Closes the end of a worm's tunnel in a robot arm's joint, and keeps the worm in place. Distances in mm along the worm, from the wheel's axis.

- Tunnel: bore 26, mouth at 34, in a flat round land of 39 diameter with six M3 threads on a 32 circle.
- Angular contact bearing 10 × 26 × 8 in the bore, its outer face at 26. A 0.3 shim, 19 bore, lies on its outer ring. The inner ring and the worm's end turn, flush with that face.
- Thrust toward the cap: 2.7 kN when the joint stalls, 5.5 kN in a hard blow.
- Grease inside, rain outside.
- The joint's play is set here with shims.
- Make 60 a year.

The cap has one real job: to press on the bearing's outer ring and touch nothing that turns. A spigot 7.7 mm long reaches from the mouth to the shim. Its end is hollowed 20 mm wide and 2 mm deep, so the inner ring and the worm run free.

With the outer edge chamfered 0.5 mm, that leaves a ring of π/4 × (25² − 20²) = 177 mm². In a blow it bears 5,500 / 177 = 31 MPa, which 6061 takes easily, so steel would only add weight. Each of the six screws then holds 0.9 kN.

All the faces are round and must be square to each other, so it is turned in 6061 and drilled. The spigot is 0.04 mm under the bore and goes in by hand when shims are changed. The flange is 38.5 mm across, inside the land, and 3 mm thick. Metal on metal would leak, so it goes down on a bead of flange sealant, which keeps the grease in and the rain out, and parts with a knife when shims are changed. A low 14 mm boss stands in the middle.

The model, in build123d:

```python
"""Worm cap."""

from math import ceil
from typing import NamedTuple
from build123d import *

WORM_BEARING = (10, 26, 8)  # 7000
SHIM = 0.3
SLIP = 0.04
CLEARANCE = {2: 2.4, 2.5: 2.9, 2.9: 3.4, 3: 3.4, 4: 4.5, 5: 5.5, 6: 6.6, 8: 9}
BUTTON = "ISO7380"
SUNK = "ISO10642"
CAP_HEAD = {2: 3.8, 2.5: 4.5, 3: 5.5, 4: 7, 5: 8.5, 6: 10}
WORM_SHOULDER = 18
WORM_CAP_FACE = 34
WORM_CAP_T = 3


def up(z):
    return Pos(0, 0, z)


def spin(angle):
    return Rot(0, 0, angle)


def ring(diameter, count, z, first=0, down=False):
    """Seats on a bolt circle."""
    return [spin(first + 360 * k / count) * Pos(diameter / 2, 0, z) * (OVER if down else HERE) for k in range(count)]


HERE = Location()
OVER = Rot(180, 0, 0)


class Screws(NamedTuple):
    """A set of like screws. Each seat is under a head, with z out of the work; the thread begins grip below it."""
    standard: str
    d: float
    length: float
    grip: float
    seats: list

    def at(self, *places):
        return self._replace(seats=[place * seat for place in places for seat in self.seats])


WORM_CAP_SCREWS = Screws(BUTTON, 3, 8, WORM_CAP_T, ring(32, 6, WORM_CAP_FACE + WORM_CAP_T))


def outline(points):
    """A closed outline through (x, y) or (x, y, corner radius)."""
    with BuildSketch() as sketch:
        Polygon(*[point[:2] for point in points], align=None)
        for x, y, radius in (point for point in points if len(point) == 3 and point[2]):
            fillet(sketch.vertices().sort_by_distance((x, y, 0))[0], radius)
    return sketch.sketch


def boss(diameter, z0, z1, *places, mode=Mode.ADD):
    with Locations(*[place * up((z0 + z1) / 2) for place in places or [HERE]]):
        Cylinder(diameter / 2, z1 - z0, mode=mode)


def bore(diameter, z0, z1, *places):
    boss(diameter, z0, z1, *places, mode=Mode.SUBTRACT)


def turned(profile, *places, mode=Mode.ADD):
    """Revolves a closed profile of (diameter, z) or (diameter, z, chamfer)."""
    corners, points = [Vector(p[0] / 2, p[1]) for p in profile], []
    for k, (corner, given) in enumerate(zip(corners, profile)):
        neighbours = (corners[k - 1], corners[(k + 1) % len(corners)])
        points += [corner + (n - corner).normalized() * given[2] for n in neighbours] if len(given) == 3 else [corner]
    solid = revolve(Plane.XZ * outline([(p.X, p.Y) for p in points]), Axis.Z, mode=Mode.PRIVATE)
    with Locations(*places or [HERE]):
        add(solid, mode=mode)


def clear(screws, sunk=0, past=0):
    """Clearance holes, with their countersinks, or with counterbores sunk deep."""
    bore(CLEARANCE[screws.d], -screws.grip - past, 0, *screws.seats)
    if screws.standard == SUNK:
        turned([(0, 0), (2.24 * screws.d, 0), (screws.d, -0.62 * screws.d), (0, -0.62 * screws.d)], *screws.seats, mode=Mode.SUBTRACT)
    if sunk:
        bore(ceil(2 * CAP_HEAD[screws.d] + 1) / 2, 0, sunk, *screws.seats)


_, outside, width = WORM_BEARING
nose, top = WORM_SHOULDER + width + SHIM, WORM_CAP_FACE + WORM_CAP_T
with BuildPart() as part:
    turned([(0, nose + 2), (20, nose + 2), (20, nose), (outside - SLIP, nose, 0.5), (outside - SLIP, WORM_CAP_FACE), (38.5, WORM_CAP_FACE), (38.5, top), (14, top), (14, top + 1.5, 0.5), (0, top + 1.5)])
    clear(WORM_CAP_SCREWS)

result = part.part
```
